When someone knocks a caster, the foot of a mobile whiteboard tries to swing round under the panel, and this piece must stop it. With the datum midway between two M10 foot screws at x = ±10 mm, it lies on a crown that is flat from x = −20 to +22 mm, beneath a panel ledge 40 mm wide that ends at x = 110 mm. It carries an 8 mm dowel that rises into an 8.2 mm hole in the panel at x = 90 mm. The knock is 750 N at 373 mm from the datum, each screw clamps with 20 kN, up to 6 mm of height is free, and 4,000 are needed a year.

The crown ends too close to the screws for a dowel to have much leverage, so the plate reaches out beyond it. At 90 mm, the knock puts 750 x 373 / 90 = 3.1 kN on the dowel.

The plate is 4 mm S235, laser-cut, 36 mm wide over the crown and tapering to 24 mm at its tip. It stays inside the ledge's width, leaving room for small welds along the crown. Its end is flush with the ledge.

Without friction, bending where the plate leaves the crown is 3.1 kN x 68 mm / 864 mm³ = 244 MPa, just past the 235 MPa yield. Friction under the screws should take about 60 of the 280 N m and bring this below 200 MPa, but the knock must be tested.

The screw holes are 11 mm. The dowel's seat is reamed to 7.97 mm for a press fit.

CAD program (CadQuery, mm):

```python
"""Key plate. Lies on the crown and reaches out under the ledge, where it carries the dowel."""

import cadquery as cq

LEDGE_L = 830
SCREW_HOLE = 11
SCREW_PITCH = 20
DOWEL_X = 90
DOWEL_SEAT = 7.97
FOOT_X = 305
OUTER_APEX = 26
KEY_INNER, KEY_W, KEY_TIP_W, KEY_T, KEY_R = 22, 36, 24, 4, 3  # plate between crown and ledge
SIDES = (-1, 1)
SCREW_XS = [s * SCREW_PITCH / 2 for s in SIDES]

half = [(-KEY_INNER, KEY_W / 2), (OUTER_APEX, KEY_W / 2), (LEDGE_L / 2 - FOOT_X, KEY_TIP_W / 2)]
plate = (
    cq.Workplane("XY")
    .polyline([(x, -y) for x, y in half] + half[::-1])
    .close()
    .extrude(KEY_T)
    .edges("|Z and (<X or >X)")
    .fillet(KEY_R)
    .faces(">Z")
    .workplane(origin=(0, 0, 0))
    .pushPoints([(x, 0) for x in SCREW_XS])
    .hole(SCREW_HOLE)
    .faces(">Z")
    .workplane(origin=(0, 0, 0))
    .pushPoints([(DOWEL_X, 0)])
    .hole(DOWEL_SEAT)
)

result = plate
```
